A toy robot with a drink can for a body wears two googly eyes, one above the other, and each needs a mount on one of the two rubber bands that run round the can. The can is 66 mm across; the bands are 1.5 mm wide, 1.1 mm thick and 12.8 mm apart, and the eyes are 14 mm discs with flat, self-adhesive backs that must not overlap. A child clips the mounts on and off by hand, and they carry no load beyond the eyes' own weight; 200,000 a year.

Eyes 14 mm across don't fit on bands 12.8 mm apart if each sits centred on its band. I set the clip 2.5 mm off the disc's centre. With one piece turned half round, the eyes move apart to 12.8 + 5 = 17.8 mm, and the 14.6 mm discs clear each other by 3.2 mm. One mould serves both.

The clip is two ribs with a 1.2 mm gap that pinch the 1.5 mm band. They are 2.2 mm high, twice the band's thickness, so they straddle it and stand on the can. A third rib on the far side of the centre keeps the disc from tipping. All three are 6 mm long, over which the can's curve falls away by only 0.14 mm.

The disc is 1.2 mm thick and flat for the adhesive. It is moulded in ABS and parted at that face, with the ribs drawn straight out of the other half.

The model, in build123d:

```python
"""Eye backing. Its feet stand on z = 0; two of them pinch the band."""

import math
from build123d import *

BAND_W = 1.5
EYE_OFFSET = 2.5
BACKING_D = 14.6
JAW_H = 2.2


def level(z):
    return Plane.XY.offset(z)


def box_points(us, vs):
    return [(us[0], vs[0]), (us[1], vs[0]), (us[1], vs[1]), (us[0], vs[1])]


def pad(plane, points, height, draft=0.0, mode=Mode.ADD, round_off=None):
    """Extrudes an outline along the plane's normal. round_off: {corner: radius}."""
    points = [Vector(p) for p in points]
    anticlockwise = sum(a.cross(b).Z for a, b in zip(points, points[1:] + points[:1])) > 0
    with BuildSketch() as outline:
        Polygon(*(points if anticlockwise else points[::-1]), align=None)
        for corner, radius in (round_off or {}).items():
            fillet(outline.vertices().sort_by_distance(points[corner])[0], radius)
    return extrude(plane * outline.sketch, height, dir=plane.z_dir, taper=draft, mode=mode)


def post(plane, at, d, height, draft=0.0, lead=0.0, mode=Mode.ADD):
    """A round boss; lead chamfers its free end."""
    tip = d / 2 - abs(height) * math.tan(math.radians(draft))
    end = [(tip, height - math.copysign(lead, height)), (tip - lead, height)] if lead else [(tip, height)]
    return spin(plane, at, [(0, 0), (d / 2, 0), *end, (0, height)], mode)


def spin(plane, at, points, mode=Mode.ADD):
    """Revolves (radius, height) points about the plane's normal through at."""
    origin = plane.from_local_coords(Vector(at))
    with BuildSketch(Plane(origin, plane.x_dir, -plane.y_dir)) as section:
        Polygon(*points, align=None)
    return revolve(section.sketch, Axis(origin, plane.z_dir), mode=mode)


with BuildPart() as piece:
    post(level(JAW_H), (0, 0), BACKING_D, 1.2)
    grip = BAND_W / 2 - 0.15
    for ys in ((grip, grip + 1.1), (-grip - 1.1, -grip), (5.5, 6.6)):
        pad(level(0), box_points((-3, 3), [y - EYE_OFFSET for y in ys]), JAW_H)

result = piece.part
```
